Four of these hang a 50 kg load under a drone, from two cross tubes. The tube's axis is the datum.

- The tube is carbon, 30 mm outside diameter. It may not be drilled or marked by a screw.
- The customer's load frame comes up from below with one M6 screw to each part, of unknown length. It must clear fittings that reach 18 mm below the axis.
- Along the tube, a neighbouring clamp begins 35 mm from this part's middle.
- The worst load is a 2.5 g landing: 12.5 x 9.81 x 2.5 = 307 N each.
- The part must go on from the tube's end and be set to position.

Outdoor use, 240 a year.

Since the tube may not be drilled, the part grips it: a ring with a 30.1 mm bore, a 3.2 mm slit and one M4 pinch screw. The ring's outside radius is 17.8 mm, which leaves a wall of about 2.7 mm. The ears point sideways, clear of the load frame below.

A boss runs down to 32 mm below the axis, so the load frame clears the other fittings by 14 mm. Its M6 thread is blind: 10 mm of thread and a drilled end that stops about 2.4 mm short of the tube's bore. A long screw therefore bottoms in metal and never reaches the carbon.

At 307 N strength is no issue. The 13 x 12 mm boss is sized to leave 3 mm of metal round the thread. The whole outline is flat, so it is milled from 12 mm 6061-T6 plate, with 4.2 mm fillets where boss and ears meet the ring, then anodised.

CAD program (CadQuery, mm):

```python
"""Payload collar. It goes round the undrilled stay; +y points down, and the blind thread keeps a long screw off the carbon."""

import math
import cadquery as cq

LEAD_IN = 0.5
LEG_D = 30
CLAMP_SLIT = 3.2
EAR_FILLET = 4.2
PINCHED_BORE = LEG_D + 0.1
COLLAR_PAD = 18
PAYLOAD_T, PAYLOAD_BOSS_W, PAYLOAD_DROP, PAYLOAD_THREAD, PAYLOAD_EAR, PAYLOAD_PINCH = 12, 13, 32, 10, (28, 15), 23  # the load hangs on four collars, each tapped M6
PITCH = {3: 0.5, 4: 0.7, 5: 0.8, 6: 1, 8: 1.25}

ring = COLLAR_PAD - 0.2

# Ring with the load boss and the pinch ear
piece = (
    cq.Workplane("XY")
    .circle(ring)
    .extrude(PAYLOAD_T / 2, both=True)
    .union(cq.Workplane("XY").box(PAYLOAD_BOSS_W, PAYLOAD_DROP, PAYLOAD_T, centered=(True, False, True)))
    .union(cq.Workplane("XY").box(*PAYLOAD_EAR, PAYLOAD_T, centered=(False, True, True)))
)
piece = (
    piece.edges("|Z")
    .filter(lambda e: abs(math.hypot(e.Center().x, e.Center().y) - ring) < 0.01 and e.Center().x > -ring / 2)
    .fillet(EAR_FILLET)
)

# Bore with its lead-in, then the clamp slit
piece = piece.faces(">Z").workplane(origin=(0, 0, 0)).hole(PINCHED_BORE)
piece = piece.faces(">Z").edges(cq.selectors.RadiusNthSelector(1)).chamfer(LEAD_IN)
piece = piece.cut(
    cq.Workplane("XY").box(PAYLOAD_EAR[0], CLAMP_SLIT, PAYLOAD_T, centered=(False, True, True))
)

# Blind M6 thread in the boss, with its tapping drill below
r = (6 - PITCH[6]) / 2
thread_end = PAYLOAD_DROP - PAYLOAD_THREAD
floor = thread_end - 3 * PITCH[6]
thread = (
    cq.Workplane("XY")
    .polyline([
        (0, PAYLOAD_DROP),
        (3, PAYLOAD_DROP),
        (3, thread_end),
        (r, thread_end),
        (r, floor),
        (0, floor - 0.6 * r),
    ])
    .close()
    .revolve(360, (0, 0, 0), (0, 1, 0))
)

# Pinch screw: clearance on one side of the slit, M4 thread on the other
clearance = (
    cq.Workplane("XZ", origin=(PAYLOAD_PINCH, PAYLOAD_EAR[1] / 2, 0))
    .circle(4.5 / 2)
    .extrude(PAYLOAD_EAR[1] / 2)
)
pinch_thread = (
    cq.Workplane("ZX", origin=(PAYLOAD_PINCH, -PAYLOAD_EAR[1] / 2, 0))
    .circle(4 / 2)
    .extrude((PAYLOAD_EAR[1] - CLAMP_SLIT) / 2)
)

result = piece.cut(thread).cut(clearance).cut(pinch_thread)
```
